A sweeper's side brush hangs from an arm that pivots on a vertical 10 mm pin, and this beam carries the brush's gearmotor; with the pin's axis and the beam's underside as datum, the motor (66 mm body, 40 mm pilot, four M5 on a 54 mm circle) stands on its floor 123 mm ahead. A 40 mm thick knuckle lies inside from 6 mm up, under a plate holding the pin's top, and its tongue stops against inner side faces 74 mm apart; a spring's M6 anchor sits 88 mm ahead and 26 mm up, cover screws (M5) 55 and 128 mm ahead and 58 mm up, and a 6 mm cable hole 55 mm ahead. The brush pushes up with 150 N, a post pushes back along the arm with 500 N, all in wet grit, and 400 beams are needed yearly.

The motor needs a flat floor, and the knuckle needs two parallel stops. A channel that is open at the top gives both from one folded blank. I use 3 mm S355, 80 mm wide outside, so the stops are 74 mm apart and the motor has 4 mm on each side.

The legs make it 68 mm high, enough for the cover screws near their top edges. At that depth the brush's upward push is a small load: 150 × 0.123 = 18 N m over about 6,800 mm³ is 3 MPa. The 500 N blow presses on the pin's hole with 500 / (10 × 3) = 17 MPa, even if the floor takes it alone.

The beam runs from 14 mm behind the pin to 163 mm ahead of it, 40 mm past the motor's axis. The side holes go through both legs, so the same piece serves the left and the right arm. The pin's hole is reamed after welding, in line with the plate above the knuckle.

CAD program (build123d, mm):

```python
"""Arm beam. Ahead is -x; the pin's axis stands at x = -58, y = 0, and the beam's underside lies at z = 158."""

import math
from build123d import *

SHEET = 3
CLINCH_D = 6.4
PIN_D = 10
GUARD_D = 146
RING_EDGE_W, RING_LEAD_D = 10, 6  # the guard ring's rim is a safety edge, the foremost hard part of each arm
MOUNT_H = 118
MOTOR_PCD = 54
MOTOR_PILOT = 40
FRONT_BRUSH = (-1128, 254, 40)
SWING_X = -947
YIELD_U = -58
ARM_Z = FRONT_BRUSH[2] + MOUNT_H
ARM_W = 80
ARM_END = -44
ARM_TOP = 226
KNUCKLE_Z = 164
KNUCKLE_T = 40
SPINDLE_U = FRONT_BRUSH[0] - SWING_X
ANCHOR_U = (-58, -146)
RING_LEAD_U = SPINDLE_U + (GUARD_D - RING_EDGE_W) / 2
ARM_SCREWS = [(-186, 216), (-113, 216)]
X = Vector(1, 0, 0)
Z = Vector(0, 0, 1)


def sin(degrees):
    return math.sin(math.radians(degrees))


def cos(degrees):
    return math.cos(math.radians(degrees))


def outline(*corners):
    """A face through corners (u, v) or (u, v, radius); a list of points among them is a spline."""
    runs = []
    for k, c in enumerate(corners):
        if isinstance(c, list):
            runs.append(Edge.make_spline([Vector(*p) for p in c]))
        elif len(c) == 2 or not c[2]:
            runs.append(Vector(*c[:2]))
        else:
            before, after = corners[k - 1], corners[(k + 1) % len(corners)]
            p = Vector(*c[:2])
            a, b = [(Vector(*(n[i] if isinstance(n, list) else n)[:2]) - p).normalized() for n, i in ((before, -1), (after, 0))]
            half = a.get_angle(b) / 2
            reach = c[2] * cos(half) / sin(half)
            runs.append(Edge.make_three_point_arc(p + a * reach, p + (a + b).normalized() * (c[2] / sin(half) - c[2]), p + b * reach))
    edges = []
    for run, following in zip(runs, runs[1:] + runs[:1]):
        a, b = run @ 1 if isinstance(run, Edge) else run, following @ 0 if isinstance(following, Edge) else following
        edges += [run] * isinstance(run, Edge) + ([Edge.make_line(a, b)] if (a - b).length > 1e-6 else [])
    face = Face(Wire(edges))
    return face if face.normal_at().Z > 0 else -face


def lengthwise(face, x0=-1200, x1=600):
    """A front-view outline (y, z) drawn out from x0 to x1."""
    return Solid.extrude(Plane.YZ.offset(x0) * face, X * (x1 - x0))


def rod(d, start, end):
    start, end = Vector(*start), Vector(*end)
    return Solid.make_cylinder(d / 2, (end - start).length, Plane(start, z_dir=end - start))


def round_about(pcd, count, start=45, centre=(0, 0)):
    return [(centre[0] + pcd / 2 * cos(start + 360 * k / count), centre[1] + pcd / 2 * sin(start + 360 * k / count)) for k in range(count)]


def folded(path, t):
    """The section of a bent sheet that lies right of the path; the inner radius is one thickness."""
    points = [Vector(*p) for p in path]
    ways = [(b - a).normalized() for a, b in zip(points, points[1:])]
    left, right = [], []
    for p, a, b in zip(points, ways[:1] + ways, ways + ways[-1:]):
        q, turn = p + (a + b).cross(Z) * (t / (1 + a.dot(b))), a.cross(b).Z
        radii = (0, 0) if abs(turn) < 1e-9 else (t, 2 * t) if turn > 0 else (2 * t, t)
        left.append((p.X, p.Y, radii[0]))
        right.append((q.X, q.Y, radii[1]))
    return outline(*left, *right[::-1])


def featured(body, plus=(), less=(), within=None):
    """A body with its bosses added, its holes and pockets cut, and trimmed to an outline."""
    with BuildPart() as part:
        add(body)
        if within:
            add(within, mode=Mode.INTERSECT)
        if plus:
            add(list(plus))
        if less:
            add(list(less), mode=Mode.SUBTRACT)
    return part.part


def motor_holes(centre=(0, 0)):
    return [(MOTOR_PILOT + 0.4, [centre]), (5.5, round_about(MOTOR_PCD, 4, centre=centre))]


def sized_at(d, points):
    return [(d, p) for p in points]


half, front = ARM_W / 2, SPINDLE_U - 40
section = folded([(half, ARM_TOP), (half, ARM_Z), (-half, ARM_Z), (-half, ARM_TOP)], SHEET)
less = [rod(d, (*p, ARM_Z), (*p, ARM_Z + SHEET)) for d, centres in [*motor_holes((SPINDLE_U, 0)), (PIN_D, [(YIELD_U, 0)]), (RING_LEAD_D, [(RING_LEAD_U, 0)])] for p in centres]
less += [rod(d, (u, -50, z), (u, 50, z)) for d, (u, z) in [*sized_at(CLINCH_D, ARM_SCREWS), (6.6, (ANCHOR_U[1], KNUCKLE_Z + KNUCKLE_T / 2))]]

result = featured(lengthwise(section, front, ARM_END), less=less)
```
